- Spaces a flat plate 32 mm from a housing wall. Four hold a servo motor in line with its belt, and four hold a brake.
- An M5 screw runs through each pillar into the wall.
- The motor's plate has 6 mm wide slots at this joint, so that the belt can be tightened. The brake's plate has 5.5 mm round holes.
- The motor weighs 1.75 kg, and its belt pulls sideways with up to 300 N on the set of four.
- Each screw clamps with about 5 kN.
- The four lengths in a set must match, or the plate tilts and the belt runs off.
- Dry, inside a closed housing.
- 320 a year.

Clamping does the work here. Four screws at 5 kN hold about 3 kN by friction at a coefficient of 0.15, ten times the belt's pull. The pillar only has to stay stiff and square.

I use 6061 tube, 14 mm outside with a 6 mm bore, faced to 32 mm. The bore clears the M5 screw.

The slot decides the outside diameter. A 14 mm end leaves a 4 mm land on each side of a 6 mm slot, about 73 mm² in all, so 5 kN presses with 68 MPa. That is well within the alloy's strength.

Facing both ends in the lathe gives square ends and equal lengths. There is no thread to cut, because the screw passes through into the wall.

CAD program (CadQuery, mm):

```python
"""Short pillar."""

import cadquery as cq

BIG_FLANGE = 11
BELT_Z = -46.5
MOTOR_BELT_Z = 25.5
LIFT_PILLAR_L = BIG_FLANGE - BELT_Z - MOTOR_BELT_Z
d = 14
bore = 6
length = LIFT_PILLAR_L

result = cq.Workplane("XY").circle(d / 2).circle(bore / 2).extrude(length)
```
